Design the support for a sensor distribution box beside the bed of a milling machine. Ten are needed a year.

Datum: midway between two M6 threads in a level steel ledge, at its top. The ledge runs left and right.

- The threads are 27.5 mm to the left and right.
- A 12 mm deck plate lies to the right, and the support must clear it. Its left edge is 12.5 mm right of the datum, 119 to 131 mm up, and runs back from 32 mm behind the datum.
- The box is 80 mm wide, 56 mm high and 30 mm deep, and weighs 180 g. Its centre is 34.5 mm to the left and 207 mm up.
- The box's back stands upright, 37 mm behind the datum, and the box points further back. It has four M4 threads, 24 mm apart across and 40 mm in height, reached from the front.
- People will lean on it: allow 100 N at the box, forward or back.
- Chips and dust, indoors.

The box stands well above its ledge and to one side, so the bracket is an upright plate with a foot bent forward. It is one piece of 5 mm mild steel, laser cut, folded and painted.

The foot is 93 mm wide, with 6.6 mm holes for the two M6 screws. From there the plate leans to the left and ends 85 mm wide behind the box, so the 80 mm box is backed over its full width. It passes the deck's edge with 5 mm to spare. Four 4.5 mm holes take its screws from the front.

The foot is weakest along its screw holes. A forward push of 100 N, 207 mm up, makes 21 N m there. On 80 x 5 mm of steel between and beside the holes, that is 62 MPa against a yield of 235. The plate's left edge runs straight down from beside the box, 77.5 mm left of the datum, until it meets the slope from the foot 62 mm up. A second lip folded forward at this edge would carry nothing, and its square corners would stand 30 mm out where people lean. The plate is at least 85 mm wide all the way up, so the foot is the weakest place.

The model, in CadQuery:

```python
"""Side bracket.

x runs to the right, y back and z up. The brief's datum lies at x = -307.5, y = -32, z = 711.
"""

import cadquery as cq

CLEAR = {3: 3.4, 4: 4.5, 5: 5.5, 6: 6.6, 8: 9, 10: 11, 12: 13.5}
outrigger_z, outrigger_t = 699, 12
outrigger_screws = [(-335, -432), (-280, -432)]
bracket_y, t = -400, 5
x0, x1 = -353, -260
box_x, box_z = -342, 918
bend_radius = 1.5 * t

z = outrigger_z + outrigger_t

plate = (
    cq.Workplane("XZ")
    .polyline([(x0, z + 14), (x1, z + 14), (-300, 812), (-300, 948), (-385, 948), (-385, 773)])
    .close()
    .extrude(-t)
    .edges("|Y and >Z")
    .fillet(5)
)

# Sheet bent along x
foot = (
    cq.Workplane("YZ", origin=(x0, 0, 0))
    .moveTo(-50, z)
    .lineTo(-bend_radius, z)
    .tangentArcPoint((t, z + t + bend_radius), relative=False)
    .lineTo(t, z + 14)
    .lineTo(0, z + 14)
    .lineTo(0, z + t + bend_radius)
    .tangentArcPoint((-bend_radius, z + t), relative=False)
    .lineTo(-50, z + t)
    .close()
    .extrude(x1 - x0)
)

foot_holes = (
    cq.Workplane("XY", origin=(0, -bracket_y, z))
    .pushPoints(outrigger_screws)
    .circle(CLEAR[6] / 2)
    .extrude(t)
)

box_holes = (
    cq.Workplane("XZ", origin=(box_x, 0, box_z))
    .rarray(24, 40, 2, 2)
    .circle(CLEAR[4] / 2)
    .extrude(-t)
)

result = plate.union(foot).cut(foot_holes).cut(box_holes)
```
